A swinging retainer holds 25 wafers in a pod. It hangs on two links, and this part carries the links on the dome's end wall.

Datum: pod centre on the port face, y toward that wall, z up, mm. The wall's inner face leans from y = 128.7 at z = 41 to 125.1 at z = 243. Two roof ribs, x = ±43.5 to ±57.5, end at z = 235 with their backs at y = 113.5. Two bosses tapped M4 face down at (±72, 120.5), z = 43.5.

The links' 3 mm pivots lie at z = 83 and 173, 3.0 off the wall. Their shoulders are 104.6 apart and their ends reach x = ±58. The links must snap in. A finger on the retainer, 10 wide, reaches y = 116.5 with its top at z = 205; stop it 1.2 higher.

Wafers push toward the wall with up to 13 N. No glue or grease; 60 °C drying. 8,000 a year.

Four pivots, one stop and a fixing that can be reached from the dome's mouth make this an upside-down U, injection moulded in conductive PC.

The head slides up behind the roof ribs, with 8 mm of overlap and a chamfer to lead it in. Only the two feet, 2.5 thick at their holes, need screws.

Each leg is an angle: a front strip 5.5 x 2.5 and a web 2.5 thick that reaches back to the wall and follows its lean. The legs stand 105 apart, which gives the links 0.2 a side.

A pivot enters its slot from behind, 6 mm low, and moves up past a barb that narrows the way to 2.6. The tongue behind it is 1.4 thick and bends 0.4, a strain of 1.5 x 1.4 x 0.4 / 10.6² = 0.7%. Once the frame is in place the wall backs this tongue, so the pivots cannot snap out. The wafers' push, about 3 N a pivot, goes straight into the wall.

A tab under the head ends at z = 206.2 and stops the finger.

The part in FreeCAD (millimetres):

```python
"""Retainer frame. Lies on the far wall, its head behind two ribs and its feet screwed to bosses. The tab under its head stops the links short of dead centre."""

import FreeCAD as App
import Part
from FreeCAD import Vector
from math import cos, radians, sin, sqrt, tan

WALL = 2.5
DRAFT = 1
LEAST_DRAFT = 0.6
LEAN = tan(radians(DRAFT))
CLEAR_D = 4.5
DOME_D = 265
DOME_WALL = 3.5
SHELF_Z = 21.5
ROD_PLAY = 0.2
LINK_L = 14
LINK_SHUT = 10
LINK_Z = (83, 173)
PIVOT_D, KEEPER, SLOT_DROP, LINK_STOP = 3, 1.4, 6, 5
FRAME_X, FRAME_W, FRAME_Y, FRAME_Z, FRAME_TOP, FRAME_SCREW = 52.5, 5.5, 113.5, 41, 243, (72, 120.5)
RETAINER_TOP = 205


def both(*points):
    """The points and their mirror images across x = 0."""
    return [(side * x, *rest) for x, *rest in points for side in (-1, 1)]


def mirrored(half):
    """A symmetric outline from its right half."""
    return [*half, *((-x, y) for x, y in reversed(half) if x)]


def wall_y(z):
    """The inside of the dome's end walls at a height."""
    return DOME_D / 2 - DOME_WALL - (z - SHELF_Z) * LEAN


def link_end(z, angle):
    """(y, z) of the free rod of the link that hangs from the wall at height z."""
    return wall_y(z) - KEEPER - (PIVOT_D + ROD_PLAY) / 2 - LINK_L * cos(radians(angle)), z - LINK_L * sin(radians(angle))


def link_root(z):
    return link_end(z, 90)[0], z


def tapered(x, z, width, height, y, depth, draft):
    """A block centred on x and z that narrows from y towards +y."""
    inset = depth * tan(radians(draft))
    x0, x1 = x - width / 2, x + width / 2
    z0, z1 = z - height / 2, z + height / 2
    return Part.makeWedge(x0, y, z0, z0 + inset, x0 + inset, x1, y + depth, z1, z1 - inset, x1 - inset)


FRAME_TAPS = [Vector(x, y, FRAME_Z + WALL) for x, y in both(FRAME_SCREW)]


def pivot_slot():
    """In y and z about a link's pivot, which goes in from behind and up past a barb. It bears on the keeper behind it,
    a tongue that the dome's wall backs and so locks."""
    r = (PIVOT_D + ROD_PLAY) / 2
    arc_start = Vector(0, r - 1, sqrt(r ** 2 - (r - 1) ** 2))
    arc = Part.Arc(arc_start, Vector(0, 0, r), Vector(0, -r, 0)).toShape()
    points = [(-r, 0), (-r, -SLOT_DROP - r), (2 * r + 1, -SLOT_DROP - r), (2 * r + 1, r - SLOT_DROP), (r, r - SLOT_DROP),
              (r - 0.6, -2), (r - 0.6, -1.3), (r, -1.3), (r, 9), (r - 1, 9)]
    outline = Part.makePolygon([Vector(0, y, z) for y, z in points] + [arc_start])
    return Part.Face(Part.Wire([arc, *outline.Edges]))


outer, head, (ear, _) = FRAME_X + FRAME_W, FRAME_TOP - 14, FRAME_SCREW
stop = RETAINER_TOP + link_end(0, LINK_STOP)[1] - link_end(0, LINK_SHUT)[1]

outline = [Vector(x, FRAME_Y, z) for x, z in mirrored([
    (6, stop), (12, head), (FRAME_X, head), (FRAME_X, FRAME_Z + 9), (38, FRAME_Z + 7), (38, FRAME_Z + 4), (outer, FRAME_Z), (outer, FRAME_TOP)])]
frame = Part.Face(Part.makePolygon(outline + outline[:1])).extrude(Vector(0, WALL, 0))
top_edge = [e for e in frame.Edges
            if abs(e.CenterOfMass.z - FRAME_TOP) < 0.01 and abs(e.CenterOfMass.y - FRAME_Y) < 0.01]
frame = frame.makeChamfer(1.2, top_edge)

ribs = [tapered(x, z, WALL, FRAME_TOP - FRAME_Z - 1.5, FRAME_Y + WALL, 15, DRAFT)
        for x, z in both((FRAME_X + WALL / 2, (FRAME_Z + 1.5 + FRAME_TOP) / 2))]
feet = [tapered(x, z, ear + 6 - FRAME_X - 1, WALL + 0.15, FRAME_Y, 13, LEAST_DRAFT)
        for x, z in both(((ear + 6 + FRAME_X + 1) / 2, FRAME_Z + WALL / 2))]
frame = frame.multiFuse(ribs + feet).removeSplitter()

# The dome's wall trims the ribs
wall = Part.makePolygon([Vector(-100, y, z) for y, z in (
    (wall_y(0), 0), (wall_y(300), 300), (150, 300), (150, 0), (wall_y(0), 0))])
frame = frame.cut(Part.Face(wall).extrude(Vector(200, 0, 0)))

for tap in FRAME_TAPS:
    frame = frame.cut(Part.makeCylinder(CLEAR_D / 2, 4 * WALL, tap - Vector(0, 0, 2 * WALL)))
for z in LINK_Z:
    slot = pivot_slot().translated(Vector(-outer, *link_root(z)))
    frame = frame.cut(slot.extrude(Vector(2 * outer, 0, 0)))

result = frame.removeSplitter()
Part.show(result)
```
